Beside the tail of a seabed plough's main share runs a smaller one, built as a narrow box. Its lower half needs a wall that closes the underside and the sloping tail between two side plates, whose inner faces are 114 mm apart. Seen from the side, with the lower front corner as datum, the plates' edge runs level for 1160 mm to the rear, then climbs at 45° to a point 1815 mm back and 645 mm up. The wall must lie inside this edge, leaving a ledge for a fillet weld. Soil can press on it with 80 kN in all. Two of these a year go into salt water.

One strip can close both faces, so I bend it once at the rear corner rather than weld two pieces where soil pressure changes direction. The bend is 45° with a 40 mm inside radius, easy on the brake for this thickness.

The strip is 114 mm wide and follows the plates' edge 15 mm inside it, which leaves the weld's ledge. It stops 30 mm short of the front corner and 10 mm short of the upper end. That makes about 1120 mm of level run and 900 mm of slope.

80 kN over some 2 m is 40 N per mm of length. Between the side plates that bends the strip with 40 × 114 / 12 = 380 N mm per mm; at 9.5 mm thick it bears 25 MPa. S355 is ample, and the surplus is there for scouring.

It is laser-cut flat, then bent.

The part in build123d (millimetres):

```python
"""Auxiliary sole.

The origin is the middle of the strip's upper rear end, 1794 behind the side plates' lower front corner and 652 above it; x runs forward, y up and z across the strip.
"""

import math
from build123d import *

def along(a, b, distance, aside=0):
    """The point that lies a distance from a toward b, and so far to the left of that line."""
    length = math.dist(a[:2], b[:2])
    u, v = (b[0] - a[0]) / length, (b[1] - a[1]) / length
    return a[0] + u * distance - v * aside, a[1] + v * distance + u * aside


def polar(centre, radius, angle):
    return centre[0] + radius * math.cos(math.radians(angle)), centre[1] + radius * math.sin(math.radians(angle))


def bearing(a, b):
    return math.degrees(math.atan2(b[1] - a[1], b[0] - a[0]))


def turning(a, b, c):
    """Degrees by which the way a, b, c turns to the left at b."""
    return (bearing(b, c) - bearing(a, b) + 180) % 360 - 180


def tangent(a, b):
    """Both ends of the straight edge from one corner of an outline to the next."""
    ra, rb = (*a, 0)[2], (*b, 0)[2]
    normal = bearing(a, b) + math.degrees(math.asin((ra - rb) / math.dist(a[:2], b[:2]))) - 90
    return polar(a, ra, normal), polar(b, rb, normal)


def shifted(path, aside):
    """The same path, so far to its left."""
    turns = [0, *(turning(*path[k - 1:k + 2]) for k in range(1, len(path) - 1))]
    points = [(*along(a, b, aside * math.tan(math.radians(turn / 2)), aside), *a[2:]) for a, b, turn in zip(path, path[1:], turns)]
    return [*points, along(path[-1], path[-2], 0, -aside)]


def flange(corners, thickness):
    """The middle line of a strip that is welded between two side plates, a weld's land inside their edge."""
    return shifted([tangent(*corners[:2])[0], *corners[1:-1], tangent(*corners[-2:])[1]], LAND + thickness / 2)


SIDES = (-1, 1)  # right and left of a path
T8 = 7.94
T10 = 9.53
BEND_RADIUS = 40
LAND = 15
AUX_PIVOT = (-2700, 2050)
AUX_WIDTH = 130
AUX_SEAM = 1075
AUX_UPPER = [(*AUX_PIVOT, 150), (-2910, 2245), (-4750, 2310), (-4665, 1220), (-4475, AUX_SEAM), (-2920, AUX_SEAM)]
AUX_LOWER = [AUX_UPPER[5], AUX_UPPER[4], (-3820, 430), (-2660, 430)]  # the side plates' outline, seen from the side
AUX_SOLE = flange([along(*AUX_LOWER[1:3], 10), AUX_LOWER[2], along(AUX_LOWER[3], AUX_LOWER[2], 30)], T10)


def local(point, corners):
    return point[0] - corners[0][0], point[1] - corners[0][1]


def band(path, thickness):
    """The edge of a strip along its middle line; a corner (u, v, r) is bent to that inside radius."""
    faces = {way: [local(p, path) for p in shifted(path, way * thickness / 2)] for way in SIDES}
    with BuildSketch() as sketch:
        with BuildLine():
            for way, points in faces.items():
                start = points[0]
                for k in range(1, len(path) - 1):
                    turn = turning(*path[k - 1:k + 2])
                    radius = (*path[k], BEND_RADIUS)[2] + (thickness if way * turn < 0 else 0)
                    lead = radius * math.tan(math.radians(abs(turn) / 2))
                    bend_in, bend_out = along(points[k], points[k - 1], lead), along(points[k], points[k + 1], lead)
                    Line(start, bend_in)
                    TangentArc(bend_in, bend_out, tangent=polar((0, 0), 1, bearing(start, bend_in)))
                    start = bend_out
                Line(start, points[-1])
            for end in (0, -1):
                Line(faces[-1][end], faces[1][end])
        make_face()
    return sketch.sketch


with BuildPart() as part:
    extrude(band(AUX_SOLE, T10), (AUX_WIDTH - 2 * T8) / 2, both=True)

result = part.part
```
